First reduction gear of a servo: it takes the motor's speed down 5:1 and passes it on at 35:9. Heights are from the underside of its larger toothed rim.
- Turns freely on a fixed 1.5 mm steel pin, greased.
- Driven by a 10-tooth brass pinion, module 0.3, shift +0.2, 9 mm away, z -0.6 to 1.8.
- Drives a 35-tooth nylon wheel, module 0.4, shift +0.245, 9 mm away on the same side, z 1.5 to 3.2. Both mates have 25° teeth.
- Speed 3,560 rpm unloaded; 0.027 N m at stall.
- Below: a deck at z -0.3, with a 4 mm boss round the pin up to z 0.3. Above: another gear from z 3.5.
- Nothing may reach beyond 7.9 mm from the pin.
- It goes in sideways, before the pin, through an opening 2.4 mm high.
- 100,000 a year.

Speed matters more than strength here, so I choose acetal, which runs well on greased steel. Wheel and pinion are one moulding.

The ratios give 50 and 9 teeth. The wheel is 15.5 mm across its tips, inside the 7.9 mm radius. It is only 1.2 mm thick, so it can be tilted through the 2.4 mm opening. The pinion takes the total height to 3.4 mm and covers the next wheel's whole face.

At stall the pinion's teeth push with about 15 N. I estimate 68 MPa at their roots, against about 90 MPa in bending for acetal; that is to be tested.

The bore is 1.53 mm and 3 mm long, and leaves a 0.69 mm rim under the pinion's teeth. A dish 8 mm across and 0.4 mm deep clears the deck's boss by 0.1 mm. The mould's gate is in the dish as well, so its scar can't rub on the deck.

The part in CadQuery (millimetres):

```python
"""Gear 1."""

from math import acos, cos, pi, radians, sin, tan
import cadquery as cq

WHEEL_1 = (0.3, 50, -0.2)
PINION_1 = (0.4, 9, 0.28)
PRESSURE_ANGLE = 25
ADDENDUM = 0.95
DEDENDUM = 1.15
ROOT_RISE = 0.38
PINION_BACKLASH = 0.01
WHEEL_BACKLASH = 0.05
GEAR_1_Z, FACE_1, GEAR_1_TOP, DISH_1 = 22.5, 1.2, 25.9, 0.4
RIM_1 = 4
PIN_D = 1.5
RUNNING_FIT = 0.03
GEAR_BORE = PIN_D + RUNNING_FIT


def turn(points):
    """A half section of (r, z) corners, revolved about the upright axis."""
    return cq.Workplane("XZ").polyline(points).close().revolve(360, (0, 0, 0), (0, 1, 0))


def polar(r, angle):
    return r * cos(angle), r * sin(angle)


def teeth(gear, backlash, z):
    """Involute spur teeth at height z, with a tooth on +x."""
    module, count, shift = gear
    alpha, pitch_r = radians(PRESSURE_ANGLE), module * count / 2
    base_r, tip_r, root_r = pitch_r * cos(alpha), pitch_r + module * (ADDENDUM + shift), pitch_r - module * (DEDENDUM - shift)
    at_base = (pi / 2 + 2 * shift * tan(alpha) - backlash / module) / count + tan(alpha) - alpha
    start_r = max(base_r, root_r + ROOT_RISE * module)
    radii = [start_r + (tip_r - start_r) * share for share in (0, 0.15, 0.4, 0.7, 1)]
    flank = [(r, at_base - tan(acos(base_r / r)) + acos(base_r / r)) for r in radii]
    step, foot, tip = 2 * pi / count, flank[0][1], flank[-1][1]
    plan = cq.Workplane("XY", origin=(0, 0, z))
    for k in range(count):
        mid = k * step
        plan = (
            plan.spline([polar(r, mid - a) for r, a in flank])
            .threePointArc(polar(tip_r, mid), polar(tip_r, mid + tip))
            .spline([polar(r, mid + a) for r, a in reversed(flank)])
            .threePointArc(polar(root_r, mid + step / 2), polar(start_r, mid + step - foot))
        )
    return plan.close()


def socket(mouth, floor, d, lead_in=0.2):
    """A round seat with a lead-in, from its mouth up to its floor."""
    return turn([(0, mouth), (d / 2 + lead_in, mouth), (d / 2, mouth + lead_in * 1.5), (d / 2, floor), (0, floor)])


def dish(rim_r, mouth, floor, corner):
    """What is cored out of a wheel within its rim."""
    return turn([(0, mouth), (rim_r, mouth), (rim_r - 0.08, floor), (0, floor)]).edges(">Z").fillet(corner)


wheel = teeth(WHEEL_1, WHEEL_BACKLASH, 0).extrude(FACE_1)
pinion = teeth(PINION_1, PINION_BACKLASH, FACE_1).extrude(GEAR_1_TOP - GEAR_1_Z - FACE_1)

result = (
    wheel.union(pinion)
    .cut(dish(RIM_1, 0, DISH_1, corner=0.2))
    .cut(socket(DISH_1, GEAR_1_TOP - GEAR_1_Z, GEAR_BORE))
)
```
